Two copies of this part, one turned half round the long axis, close into a link of a robot arm. Each arm has two links. Distances are from the seam unless stated.

- The link's two joint axes are 125 mm apart.
- First axis: the fork straddles a 47 mm wide box that sweeps 21.3 mm round the axis. A five-sided horn, 17.7 mm across, bears at 25.5 mm from inside or at 28 mm from outside, with four 2.2 mm screws on a 16 mm circle. The other cheek runs on a 7.3 mm journal.
- Second axis: a servo, 42 x 20.5 mm, ear holes 48 x 10 mm, horn face at 25.5 mm. Its own lead, with an 8 mm plug, leaves through the box's far end, 14 mm from the seam on the side away from the horn. The next fork, 48 mm inside, swings over it.
- A spring loop of 0.8 mm wire pulls 14 N, 18 mm behind the first axis, 31.75 mm out.
- In one of the two links, three servo leads with 8 mm plugs pass through lengthwise.
- Torque 1.2 N·m at stall.
- 40,000 a year.

Because the part must close on its own copy, everything on one side of the centre line has its partner on the other: two screw bosses and a dowel face two screw holes and a dowel hole. One ABS mould then makes every half.

Strength is not the limit. At the waist two flanges at least 2 mm thick stand 35 mm apart over their outer faces, and 1 N·m bends them at less than 1 MPa. The horn's screws carry 1.2 / (4 × 0.008) = 38 N each, in a cheek 2.5 mm thick at that spot.

The horn keys into a 1.5 mm recess, inside or outside the cheek, so the same half serves either joint. Box walls are 2.2 mm, with ribs that hold the servo's case within 0.15 mm a side. A half tube, 7 mm in radius inside, passes leads and plugs.

The spring hooks on a stepped peg with a 3.8 mm neck. A screw head closes the groove, so the peg is no undercut. The window for the servo's lead, in the box's end wall, is one: the mould needs a side core there.

CAD program (FreeCAD, mm):

```python
"""Link half."""

import math
import FreeCAD as App
import Part
from FreeCAD import Vector

LINK = 125
WALL = 2.2
DRAFT = 1
LEAST_DRAFT = 0.6
CORNER_R = 1
PILOT_D = 1.7
SCREW_HOLE = 2.5
PILOT_DEPTH = 6.5
SERVO_PLAY, KEY_PLAY = 0.25, 0.1  # round a servo's case, and at the ribs that take its torque
LARGE = dict(length=42, width=20.5, axis=10.25, tip=44.5, ear=28, ear_t=2.5, holes=(48, 10))
HORN_FLOOR = 1.5
HORN_PCD = 16
HORN_FACE = LARGE["tip"] + HORN_FLOOR
SEAT_HALF, SEAT_NOSE = 9, 11.5
CENTRE_HOLE = 7.6
SPRING_Y = 31.75
HOOK_NECK = 3.8
HOOK_LIP = 5
HOOK_GROOVE = 1.1
LINK_HALF, CHEEK_R, FORK_IN, FORK_OUT, CHANNEL_Z = 17.5, 25, 24, 28, 25.5
ARCH = ((20.5, FORK_IN), (29.5, 14), (33.5, 0))
ARCH_BACK = ((23.3, FORK_OUT), (31.8, 15.5), (35.9, WALL))
WAIST_Z, BOX_X, BOX_Z, BOX_END, BOX_CORNER = 14.5, 78.5, 23.5, 144, 11
FLANGE_T, TUBE_R, SLOT_X, SLOT_Z = 2, 9, 80, 6.5
JOIN_X, JOIN_Y, DOWEL_X, DOWEL_D = (41, 72), 11.8, 56.5, 2.4
PAD_RIM, PAD_H, PEG_X, PEG_D, PEG_TOP = 2, 1.5, -18, 5.2, SPRING_Y + HOOK_GROOVE / 2
KEY_RIBS = (6, -27)  # from the servo's axis
LEAD_WINDOW = (6.8, 11.5, 20.5)
LINK_SERVO_Z = CHANNEL_Z - HORN_FACE


def lean(height, angle=DRAFT):
    return height * math.tan(math.radians(angle))


def polar(radius, angle):
    return radius * math.cos(math.radians(angle)), radius * math.sin(math.radians(angle))


# Drawing planes: origin and the directions of u and v
def xy(z=0):
    return Vector(0, 0, z), Vector(1, 0, 0), Vector(0, 1, 0)


def xz(y=0):
    return Vector(0, y, 0), Vector(1, 0, 0), Vector(0, 0, 1)


def yz(x=0):
    return Vector(x, 0, 0), Vector(0, 1, 0), Vector(0, 0, 1)


def spot(plane, u, v):
    origin, u_dir, v_dir = plane
    return origin + u_dir * u + v_dir * v


def closed(corners):
    """A closed wire through corners, each a list of one point or of the three points of an arc."""
    edges = []
    for corner, following in zip(corners, [*corners[1:], corners[0]]):
        if len(corner) == 3:
            edges.append(Part.Arc(*corner).toShape())
        if corner[-1].distanceToPoint(following[0]) > 1e-6:
            edges.append(Part.makeLine(corner[-1], following[0]))
    return Part.Wire(edges)


def outline(points, plane):
    """A closed outline through corners (u, v) or (u, v, radius)."""
    corners = []
    for i, point in enumerate(points):
        corner = spot(plane, *point[:2])
        if len(point) == 2:
            corners.append([corner])
            continue
        radius = point[2]
        back = (spot(plane, *points[i - 1][:2]) - corner).normalize()
        ahead = (spot(plane, *points[(i + 1) % len(points)][:2]) - corner).normalize()
        half = back.getAngle(ahead) / 2
        reach = radius / math.tan(half)
        middle = (back + ahead).normalize() * (radius / math.sin(half) - radius)
        corners.append([corner + back * reach, corner + middle, corner + ahead * reach])
    return closed(corners)


def prism(wire, x, y, z):
    return Part.Face(wire).extrude(Vector(x, y, z))


def both_sides(points):
    """The corners given for +v, and their mirror images."""
    return [*points, *((p[0], -p[1], *p[2:]) for p in reversed(points) if p[1])]


def rectangle(u, v, plane, radius=0):
    """A rectangle between two values of u and two of v."""
    corners = [(u[0], v[0]), (u[1], v[0]), (u[1], v[1]), (u[0], v[1])]
    return outline([(*c, radius) if radius else c for c in corners], plane)


def drafted_block(u, v, near, far, radius=0, draft=LEAST_DRAFT):
    """A block that narrows from one plane to the other."""
    inset = lean(near[0].distanceToPoint(far[0]), draft)
    end = rectangle((u[0] + inset, u[1] - inset), (v[0] + inset, v[1] - inset), far, radius - inset if radius else 0)
    return Part.makeLoft([rectangle(u, v, near, radius), end], True, True)


def tube(radius, start, end):
    """A cylinder along the x axis."""
    return Part.makeCylinder(radius, end - start, Vector(0, 0, start)).rotated(Vector(0, 0, 0), Vector(0, 1, 0), 90)


def border(faces):
    """The edges round a patch of faces."""
    edges = [edge for face in faces for edge in face.Edges]
    return [edge for edge in edges if sum(edge.isSame(other) for other in edges) == 1]


def steepness(face):
    """The z component of a face's normal, without its sign."""
    u0, u1, v0, v1 = face.ParameterRange
    return abs(face.normalAt((u0 + u1) / 2, (v0 + v1) / 2).z)


def horn_seat(grow=0, back=None):
    """Corners of the five-sided seat that keys a horn; with back it is a channel that long."""
    half = SEAT_HALF + grow
    rear = (-half, half, 1 + grow) if back is None else (-back, half + lean(back))
    return both_sides([rear, (6 + grow / 2, half, 1 + grow), (SEAT_NOSE + 1.2 * grow, 0, 1 + grow)])


def case_middle(servo):
    return servo["axis"] - servo["length"] / 2


def ear_holes(servo):
    along, across = servo["holes"]
    return [(case_middle(servo) + i * along / 2, j * across / 2) for i in (1, -1) for j in (1, -1)]


def servo_window(servo, x, z):
    middle = x + case_middle(servo)
    length, width = servo["length"] / 2 + SERVO_PLAY, servo["width"] / 2 + SERVO_PLAY
    return rectangle((middle - length, middle + length), (-width, width), xy(z), 0.6)


def pilots(points, z, depth=PILOT_DEPTH, draft=LEAST_DRAFT, up=1):
    """Cored holes for the thread-forming screws."""
    mouth = PILOT_D / 2 + lean(PILOT_DEPTH / 2, draft)
    return [Part.makeCone(mouth, mouth - lean(depth, draft), depth, Vector(x, y, z), Vector(0, 0, up)) for x, y in points]


HORN_HOLES = [polar(HORN_PCD / 2, 45 + 90 * k) for k in range(4)]


def link_plan(z):
    """Outline of a link at a height above its seam."""
    inset = lean(z, LEAST_DRAFT)

    def arc(x, y, radius, start, end):
        turns = [polar(radius - inset, angle) for angle in (start, (start + end) / 2, end)]
        return [Vector(x + u, y + v, z) for u, v in turns]

    end_x, end_y = BOX_END - BOX_CORNER, LINK_HALF - BOX_CORNER
    cheek_y = LINK_HALF - 8
    cheek_x = -((CHEEK_R - 8) ** 2 - cheek_y**2) ** 0.5
    turn = math.degrees(math.atan2(cheek_y, cheek_x))
    return closed([
        arc(end_x, -end_y, BOX_CORNER, -90, 0),
        arc(end_x, end_y, BOX_CORNER, 0, 90),
        arc(cheek_x, cheek_y, 8, 90, turn),
        arc(0, 0, CHEEK_R, turn, 360 - turn),
        arc(cheek_x, -cheek_y, 8, 360 - turn, 270),
    ])


def room_plan(z):
    """Outline of the room in a link's servo box at a height above the seam."""
    draft = lean(z, LEAST_DRAFT)
    inset = WALL + draft
    half = LINK_HALF - inset
    return outline(both_sides([(BOX_X + 0.5 + draft, half, 1.5 - draft), (BOX_END - inset, half, BOX_CORNER - inset)]), xy(z))


def link_underside():
    """What is cut from under a half: the fork's gap, and the cable slot along the box."""
    width = LINK_HALF + 1
    plane = xz(-width)
    points = [(SLOT_X, 0), (SLOT_X + 1.5, SLOT_Z - 2.5), (SLOT_X + 4, SLOT_Z), (BOX_END + 5, SLOT_Z), (BOX_END + 5, -5),
              (-CHEEK_R - 5, -5), (-CHEEK_R - 5, FORK_IN)]
    side = closed([[spot(plane, *p) for p in ARCH], *([spot(plane, *p)] for p in points)])
    return prism(side, 0, 2 * width, 0)


def link_trough():
    """The open trough between the flanges at the waist, round the cable tube."""
    plane = xz(-LINK_HALF)
    points = [(BOX_X - 2, WALL), (BOX_X - 1.4, FORK_OUT + 1), (ARCH_BACK[0][0], FORK_OUT + 1)]
    side = closed([[spot(plane, *p) for p in ARCH_BACK], *([spot(plane, *p)] for p in points)])
    half = LINK_HALF - FLANGE_T - 0.4
    section = outline([(-half, 0), (half, 0), (half + lean(30, LEAST_DRAFT), 30), (-half - lean(30, LEAST_DRAFT), 30)], yz())
    trough = prism(side, 0, 2 * LINK_HALF, 0).common(prism(section, LINK, 0, 0))
    trough = trough.cut(tube(TUBE_R, -LINK, LINK)).removeSplitter()
    return trough.makeFillet(CORNER_R, [e for e in trough.Edges if e.CenterOfMass.z < FORK_OUT - 0.01])


def link_room():
    """The room in the servo box, less the four seats for the servo's ears and the four ribs, which between them locate its case."""
    roof, seat = BOX_Z - WALL, LINK_SERVO_Z + LARGE["ear"] + LARGE["ear_t"]
    reach, flank, foot = (LARGE["holes"][0] - LARGE["length"]) / 2 - KEY_PLAY, LARGE["width"] / 2 + KEY_PLAY, SLOT_Z + 2
    room = Part.makeLoft([room_plan(0), room_plan(roof)], True, True)
    room = room.makeFillet(CORNER_R, [e for e in room.Edges if e.CenterOfMass.z > roof - 0.01])
    keys = []
    for x, y in ear_holes(LARGE):
        near, far = (LINK + x - reach, BOX_END) if x > 0 else (LINK + x + reach, LINK + x - 2.3)
        keys.append(drafted_block(sorted((near, far)), (y - 2.15, y + 2.15), xy(roof), xy(seat), 1.5))
    for x in KEY_RIBS:
        for v in ((flank, LINK_HALF), (-LINK_HALF, -flank)):
            keys.append(drafted_block((LINK + x - 0.7, LINK + x + 0.7), v, xy(roof), xy(foot)))
    room = room.cut(keys)
    spaces = []
    for x in KEY_RIBS:  # their lead-ins
        section = outline([(-flank - 1, foot), (flank + 1, foot), (flank, foot + 2), (-flank, foot + 2)], yz(LINK + x - 1))
        spaces.append(prism(section, 2, 0, 0))
    spaces += pilots([(LINK + x, y) for x, y in ear_holes(LARGE)], seat)
    spaces.append(tube(TUBE_R - 2, ARCH[1][0], SLOT_X))
    return room.fuse(spaces).removeSplitter()


def link_lead_window():
    width, low, high = LEAD_WINDOW
    return drafted_block((-width / 2, width / 2), (low, high), yz(BOX_END + 1), yz(BOX_END + 1 - 4.5), draft=DRAFT)


def link_inner_recesses():
    """The horn's channel and the pilot holes of the bosses"""
    channel = prism(outline(horn_seat(back=CHEEK_R + 2), xy(FORK_IN)), 0, 0, CHANNEL_Z - FORK_IN)
    return [channel, *pilots([(x, -JOIN_Y) for x in JOIN_X], 0)]


def through_hole(x, y, radius):
    return Part.makeCylinder(radius, 3 * FORK_OUT, Vector(x, y, -FORK_OUT))


def make_link_half():
    """Two of these, turned half round about x, make a link."""
    half = Part.makeLoft([link_plan(0), link_plan(FORK_OUT)], True, True)
    crest = [(-40, -1), (160, -1), (160, BOX_Z), (BOX_X - 1, BOX_Z, 3), (70.5, WAIST_Z, 5), (44, WAIST_Z, 6), (37, FORK_OUT, 12), (-40, FORK_OUT)]
    half = half.common(prism(outline(crest, xz(-LINK_HALF - 1)), 0, 2 * (LINK_HALF + 1), 0)).removeSplitter()
    half = half.makeFillet(0.9, border([f for f in half.Faces if f.CenterOfMass.z > 1 and steepness(f) > 0.1]))
    half = half.cut(link_underside())
    for space in (link_trough(), link_room(), link_lead_window()):
        half = half.cut(space)
    half = half.cut(prism(servo_window(LARGE, LINK, BOX_Z - WALL), 0, 0, WALL))

    # Rim that keys the shoulder horn, and the stepped peg for a spring, whose groove a screw's head closes
    rim = prism(outline(horn_seat(PAD_RIM), xy(FORK_OUT)), 0, 0, PAD_H)
    rim = rim.makeFillet(0.7, [e for e in rim.Edges if e.CenterOfMass.z > FORK_OUT + PAD_H - 0.01])
    rim = rim.cut(prism(outline(horn_seat(), xy(FORK_OUT)), 0, 0, PAD_H))
    foot = Vector(PEG_X, 0, FORK_OUT)
    peg = Part.makeCone(PEG_D / 2, HOOK_LIP / 2, PEG_TOP - HOOK_GROOVE - FORK_OUT, foot)
    peg = peg.fuse(Part.makeCylinder(HOOK_NECK / 2, PEG_TOP - FORK_OUT, foot))
    half = half.fuse([rim, peg])
    half = half.cut(pilots([(PEG_X, 0)], PEG_TOP, PEG_TOP - CHANNEL_Z, up=-1))

    # Bosses and a dowel on one side of the tube meet holes on the other
    studs = []
    for x in JOIN_X:
        boss = Part.makeCone(2.05, 1.95, 6.3, Vector(x, -JOIN_Y, WALL))
        studs.append(boss.makeFillet(1.2, [e for e in boss.Edges if e.CenterOfMass.z > WALL + 6.3 - 0.01]))
    dowel = Part.makeCylinder(DOWEL_D / 2 - 0.1, 1.8, Vector(DOWEL_X, -JOIN_Y, -1.8))
    studs.append(dowel.makeChamfer(0.4, [e for e in dowel.Edges if e.CenterOfMass.z < -1.79]))
    half = half.fuse(studs).removeSplitter()
    half = half.cut(link_inner_recesses())
    holes = [through_hole(DOWEL_X, JOIN_Y, DOWEL_D / 2)]
    holes += [through_hole(x, y, SCREW_HOLE / 2) for x, y in [*HORN_HOLES, *[(x, JOIN_Y) for x in JOIN_X]]]
    holes.append(through_hole(0, 0, CENTRE_HOLE / 2))
    return half.cut(holes).removeSplitter()


result = make_link_half()
Part.show(result)
```
